At the rear of a robot's turret lies a shallow curved duct for spare leads. It needs a removable lid against dropped screws and tools. It needn't be tight, and leads may leave along the inner side.

Radii are from the turret's axis, angles anticlockwise from straight ahead, seen from above.

- Duct: 174° to 223°. Its level outer wall lies between radii 152 and 164. End walls of the same height adjoin it, the far one from 223° to 226°.
- M4 threads in the outer wall at radius 158, at 178°, 200° and 222°.
- Inner side: a round housing, radius 112, which rises above the lid.
- A motor block also rises through this level: 134 square with R16 corners, centred at radius 102 and 145°, one pair of sides square to that radius. It is a rough casting.
- Light loads by hand; splash water. 400 a year.

A flat lid does the job, so this is a laser-cut piece of 1.9 mm DC01 sheet, painted against splash water. It needs no bends.

The plan is a ring sector from 173° to 226°, so both ends rest on the end walls. The outer edge is at radius 165, 1 mm over the wall. The inner edge is at 117, which leaves a slot of about 5 mm beside the housing for leads. M4 to M6 heads measure 7 to 10 mm: with the edge at 124 the slot would be 12 mm, and they would drop through. The 5 mm stop an M4 head and still let thin leads out; a thicker lead needs a notch of its own width. From the outer wall the sheet reaches inwards 35 mm, little enough for a plain sheet under light hand loads.

The motor block would cut across the inner corner at the 173° end. There I cut the lid to the block's outline plus 2 mm, which allows for the rough cast surface. Three 4.5 mm holes match the threads, and M4 screws hold the lid.

The model, in CadQuery:

```python
"""Turret cover."""

import math
import cadquery as cq

CLEARANCE = {3: 3.4, 4: 4.5, 5: 5.5, 6: 6.6, 8: 9.0, 10: 11.0, 12: 13.5, 16: 18.0}


def polar(r, degrees):
    return r * math.cos(math.radians(degrees)), r * math.sin(math.radians(degrees))


MOTOR_130_SQUARE = 130
DECK_D = 328
DECK_Z1 = 240
HOUSE_D = 222
PAD_Z = 308
DUCT_ANGLES, DUCT_Z, COVER_T = (171, 226), 266, 1.9
J1_MODULE, J1_PINION_TEETH, J1_GEAR_TEETH, J1_MOTOR_ANGLE = 2, 22, 80, 145
J1_MOTOR_AT = polar(J1_MODULE * (J1_PINION_TEETH + J1_GEAR_TEETH) / 2, J1_MOTOR_ANGLE)
COVER_SCREWS = [polar(DECK_D / 2 - 6, angle) for angle in (178, 200, 222)]


def sector(plane, inner, outer, start, end):
    middle = (start + end) / 2
    return (
        plane.moveTo(*polar(inner / 2, start))
        .lineTo(*polar(outer / 2, start))
        .threePointArc(polar(outer / 2, middle), polar(outer / 2, end))
        .lineTo(*polar(inner / 2, end))
        .threePointArc(polar(inner / 2, middle), polar(inner / 2, start))
        .close()
    )


def motor_pad(square, margin=2):
    side = square + 2 * margin
    return (
        cq.Workplane("XY", origin=(*J1_MOTOR_AT, DECK_Z1))
        .transformed(rotate=(0, 0, J1_MOTOR_ANGLE))
        .rect(side, side)
        .extrude(PAD_Z - DECK_Z1)
        .edges("|Z")
        .fillet(square / 8)
    )


cover = (
    sector(cq.Workplane("XY", origin=(0, 0, DUCT_Z)), HOUSE_D + 12, DECK_D + 2, DUCT_ANGLES[0] + 2, DUCT_ANGLES[1])
    .extrude(COVER_T)  # the slot of 5 beside the housing stops an M4 head
    .cut(motor_pad(MOTOR_130_SQUARE, 4))
    .faces(">Z")
    .workplane(origin=(0, 0, 0))
    .pushPoints(COVER_SCREWS)
    .hole(CLEARANCE[4])
)

result = cover
```
